A heated U-tube senses gas flow, and any temperature difference between its legs reads as false flow. This part is one half of the case round the tube. Datum: the tube's mid-plane, and the top of the steel base below.

- Tube: 0.4 mm thick, legs at x = ±9, top run 15 high, corners of 3 mm radius. The legs need close thermal contact.
- Coils 0.55 thick cover the top run within x = ±4. Air round them must not circulate.
- The other half has M2 threads at x = ±11.75, 10 high. Its terminal board, 11.6 x 7 and centred 6.2 high, faces this part and needs room for wires.
- Base: M2 thread at x = 7.5, 8 out from the plane; an M4 screw head, 7 across and 4 high, at x = 0, 8 out.
- Room: x ±15, 12.8 out, 22 high.
- 5 to 50 °C, coils at 110 °C.
- 3,000 a year.

Equal temperature in both legs calls for a thick, conducting bridge between them, so the lid is aluminium: a wall 4 mm thick, 18 high and 28 long, with a foot 3 mm thick reaching 12 mm out.

That is a plain angle. An extruded 6063 section gives wall and foot without milling them from solid; it is sawn to length, and grooves, pockets and holes are milled.

A groove 1.5 wide and 0.22 deep follows the tube. The tube's radius is 0.2, so only about 0.02 mm of heat-conducting epoxy lies behind it.

Round the coils the pocket is just 1 mm deep. That leaves about 0.7 mm of air beside a coil, too little for it to circulate. Lower down, a pocket 12 x 10 and 3 deep gives the wires room.

The screw holes are 2.2, clear for M2, since the threads are in the other half and the base. A notch 7.5 wide in the foot clears the M4 head.

The model, in OpenSCAD:

```openscad
// Sensor lid. y = 0 is the tube's mid-plane; z = 0 lies 7 mm below the top of the steel base.

$fn = 96;

HEAD_SEAT_D = 7.5;
TAP_PITCH = 18;
TUBE_H = 22;
TUBE_R = 3;
TUBE_Z = 0.1;  // the tube's lower ends, down inside the base
BASE_T = 7;
BASE_PITCH = 16;
CASE_L = 28;
CASE_H = 25;
CASE_T = 4;
FOOT_W = 12;
FOOT_Z = BASE_T + 3;
FOOT_SCREW = [7.5, 8];
CASE_SECTION = [[0, BASE_T], [FOOT_W, BASE_T], [FOOT_W, FOOT_Z], [CASE_T, FOOT_Z], [CASE_T, CASE_H], [0, CASE_H]];
CASE_SCREW_PITCH = 23.5;
CASE_SCREW_Z = 17;
M2_HOLE = 2.2;
ROOM_L = 12;
ROOM_H = 10;
ROOM_Z = 14.5;
ROOM_R = 1.6;
ROOM_DEPTH = 3;
NOOK_H = 7;
NOOK_Z = 20;
NOOK_DEPTH = 1;  // round the coils, too narrow for the air to circulate
GROOVE_W = 1.5;
GROOVE_DEPTH = 0.22;

eps = 0.01;

// Cuts an XZ profile into the face at y = 0
module pocket(depth) {
    rotate([90, 0, 0])
        translate([0, 0, -depth])
            linear_extrude(depth + eps)
                children();
}

module rounded_rectangle(l, h, r) {
    offset(r = r)
        square([l - 2 * r, h - 2 * r], center = true);
}

// The area under the tube's arch, grown by d
module tube_arch(d, z) {
    hull() {
        for (side = [-1, 1])
            translate([side * (TAP_PITCH / 2 - TUBE_R), TUBE_H - TUBE_R])
                circle(r = TUBE_R + d);
        translate([-TAP_PITCH / 2 - d, z])
            square([TAP_PITCH + 2 * d, 1]);
    }
}

module tube_groove() {
    difference() {
        tube_arch(GROOVE_W / 2, TUBE_Z);
        tube_arch(-GROOVE_W / 2, TUBE_Z - eps);
    }
}

difference() {
    rotate([90, 0, 90])
        linear_extrude(CASE_L, center = true)
            polygon(CASE_SECTION);

    pocket(GROOVE_DEPTH)
        tube_groove();

    pocket(ROOM_DEPTH)
        translate([0, ROOM_Z])
            rounded_rectangle(ROOM_L, ROOM_H, ROOM_R);

    pocket(NOOK_DEPTH)
        translate([0, NOOK_Z])
            rounded_rectangle(ROOM_L, NOOK_H, ROOM_R);

    // Head seat, open at the foot's edge
    linear_extrude(FOOT_Z + eps)
        hull()
            for (y = [BASE_PITCH / 2, BASE_PITCH / 2 + HEAD_SEAT_D])
                translate([0, y])
                    circle(d = HEAD_SEAT_D);

    // Foot screw
    translate([FOOT_SCREW[0], FOOT_SCREW[1], BASE_T - 1])
        cylinder(d = M2_HOLE, h = FOOT_Z - BASE_T + 2);

    // Case screws
    for (side = [-1, 1])
        translate([side * CASE_SCREW_PITCH / 2, CASE_T + 1, CASE_SCREW_Z])
            rotate([90, 0, 0])
                cylinder(d = M2_HOLE, h = CASE_T + 2);
}
```
